The radio receiver sits on the front wall of the vehicle's housing. I want a carrier for it that stays on the wall when the receiver is changed.

The wall is 6 mm steel. It is tapped M6 at (0, 30) and (0, 140) for the carrier, and at (-108, 229) and (48, 229) for the receiver, whose screws are M6 x 16 and reach through to the wall. The receiver's base is 180 x 76 and 6 thick, with corners rounded by 5, centred at (-30, 229), and weighs 0.6 kg with its body. Its cable leaves toward +x and enters the wall through a gland at (100, 229), which needs 12 mm all round.

A hood top lies at y = -15, and the wall ends at y = 297. Indoors, 12 a year.

At 0.6 kg the load is trifling, so a flat plate against the wall is enough, with no bends. It is laser-cut from 4 mm S235 and painted.

The thickness follows from the receiver's screws. They are 16 long; base and plate take 6 + 4, which leaves 6 for the full thread in the wall.

The head is 185 x 82, so the receiver's base rests on it with 2.5 to 3 mm to spare along every side. Only at the top right, where the head is rounded by 15, does the base's corner stand over the edge, by 0.3 mm, which does no harm. Its right edge is at x = 62.5, well clear of the gland. From the head a stem 125 wide runs down to y = 0, 15 above the hood.

The stem has its own two screws, at 30 and 140. They hold the plate when the receiver's pair is taken out. All four holes are 6.6, and the outer corners of the head are rounded by 8 and 15.

The part in build123d (millimetres):

```python
"""Radio stand."""

from build123d import *

CLEAR = {3: 3.4, 4: 4.5, 6: 6.6, 8: 9, 10: 11, 12: 13.5, 16: 17.5}  # ISO 273 medium
STAND = (125, 270, 4)
STAND_HEAD = (185, 82)
STAND_SCREWS, RADIO_SCREWS = [(0, 30), (0, 140)], [(-108, 229), (48, 229)]
CUT = Mode.SUBTRACT


def outline(*points, on=Plane.XY):
    """A closed outline through (x, y), or (x, y, radius) for a rounded corner."""
    with BuildSketch(on) as shape:
        with BuildLine():
            Polyline(*[p[:2] for p in points], close=True)
        make_face()
        for x, y, radius in (p for p in points if len(p) == 3):
            fillet(shape.vertices().sort_by_distance((x, y, 0))[0], radius)
    return shape.sketch


def holes(diameter, points):
    """Round holes in the open sketch."""
    with Locations(*points):
        Circle(diameter / 2, mode=CUT)


half, top = STAND[0] / 2, STAND[1]
with BuildPart() as stand:
    with BuildSketch():
        add(outline((-half, 0), (half, 0), (half, top, 15), (half - STAND_HEAD[0], top, 8), (half - STAND_HEAD[0], top - STAND_HEAD[1], 8), (-half, top - STAND_HEAD[1], 8)))
        holes(CLEAR[6], STAND_SCREWS + RADIO_SCREWS)
    extrude(amount=STAND[2])

result = stand.part
```
